- One sheet of a servo motor's rotor core. The core carries ten bonded magnets and brings their torque to the shaft.
- Datum: shaft axis, 0° at the middle of one magnet.
- Shaft seat: 22.06 mm, plain, pressed in.
- Magnets: 36° apart, each 32.6° wide, inner face at radius 17.35 with its bond.
- Two cores, each 26 mm long, sit end to end with their magnets 3° apart. Both use this sheet, 51 to a core; the second core is turned over. Where the cores meet, each closes with a separate end sheet, pierced to take the last pegs. Two pins of the press must set the 3°.
- Sheets must hold together as they leave the press.
- 7.16 N m peak, 5000 rpm.
- 3.06 million a year.

At three million a year the sheet comes from a progressive die, in 0.5 mm M400-50A. Four half-sheared pegs, 1.2 mm across and 0.25 mm high, clinch each sheet to the last.

The outside is 34.6 mm, which leaves 0.05 mm for the magnets' bond. Neighbouring magnets stand 1.03 mm apart there, so ten ridges 0.8 mm wide space them with about 0.1 mm to spare on each side.

Two 2.5 mm index holes lie at 1.5° and 181.5°, half the skew off a magnet's middle. Turned over, they move to the other side by the same amount, so when the holes of both cores line up on straight pins, the magnets are 3° apart.

Pegs and holes lie at or near the magnets' middles, where the least flux runs round the core.

The 22.03 mm bore is 0.03 mm tight on the shaft. A 22 mm bore would be 0.06 mm tight. As a plain ring that would give about 380 MPa at the bore, where the shaft would press with about 163 MPa. The index holes leave only 3.8 mm of the 6.3 mm wall, so the mean stress beside them would be 163 × 11 / 3.8 = 470 MPa. The steel yields at about 300 MPa, so the wall would yield right through there. Half the fit brings the 470 MPa down to 235, and at a friction of 0.1 the two cores still hold about 300 N m against the peak of 7.16. The die holds the bore between 22.03 and 22.04 mm, and the shaft's designer is asked to grind the seat to within 0.006 mm of 22.06. The tightest pair, at 0.036 mm, then stands at 470 × 0.036 / 0.06 = 282 MPa. The end sheet's designer is asked for the same bore. The pressing needs a test.

The model, in build123d:

```python
"""Rotor lamination."""

import math
from build123d import *

LAMINA = 0.5
INTERLOCK_D, INTERLOCK_H = 1.2, 0.25  # half-sheared pegs, by which the die clinches each sheet to the last
POLES = 10
ROW_SKEW = 3
CORE_D = 34.6
CORE_BORE = 22.03  # 0.03 tight on the shaft; at 0.06 the wall would yield beside the index holes
RIDGE_W, RIDGE_H = 0.8, 0.5
INDEX_R, INDEX_D = 14.2, 2.5  # two holes lie half the skew off a pole, so that they line up when one core is turned over
ON_FLOOR = (Align.CENTER, Align.CENTER, Align.MIN)


def polar(r, angle):
    return r * math.cos(math.radians(angle)), r * math.sin(math.radians(angle))


def ring_of(r, count, first):
    return [polar(r, first + k * 360 / count) for k in range(count)]


def rotor_outline():
    with BuildSketch() as outline:
        Circle(CORE_D / 2)
        with PolarLocations(CORE_D / 2, POLES, 180 / POLES):  # ridges that space the magnets
            RectangleRounded(2 * RIDGE_H, RIDGE_W, 0.25)
    return outline.sketch


INDEX_SPOTS = ring_of(INDEX_R, 2, ROW_SKEW / 2)
ROTOR_LOCKS = [*ring_of(INDEX_R, 2, 720 / POLES), *ring_of(INDEX_R, 2, -720 / POLES)]
end = False
outline = rotor_outline()
holes = [([(0, 0)], CORE_BORE), (INDEX_SPOTS, INDEX_D)]
locks = ROTOR_LOCKS
end = end

with BuildPart() as sheet:
    extrude(outline, LAMINA)
    for spots, d in holes:
        with Locations(*spots):
            Hole(d / 2)
    with Locations(*locks):
        if end:
            Hole(INTERLOCK_D / 2)
        else:
            Cylinder(INTERLOCK_D / 2, LAMINA + INTERLOCK_H, align=ON_FLOOR)
            Cylinder(INTERLOCK_D / 2, INTERLOCK_H, align=ON_FLOOR, mode=Mode.SUBTRACT)

result = sheet.part
```
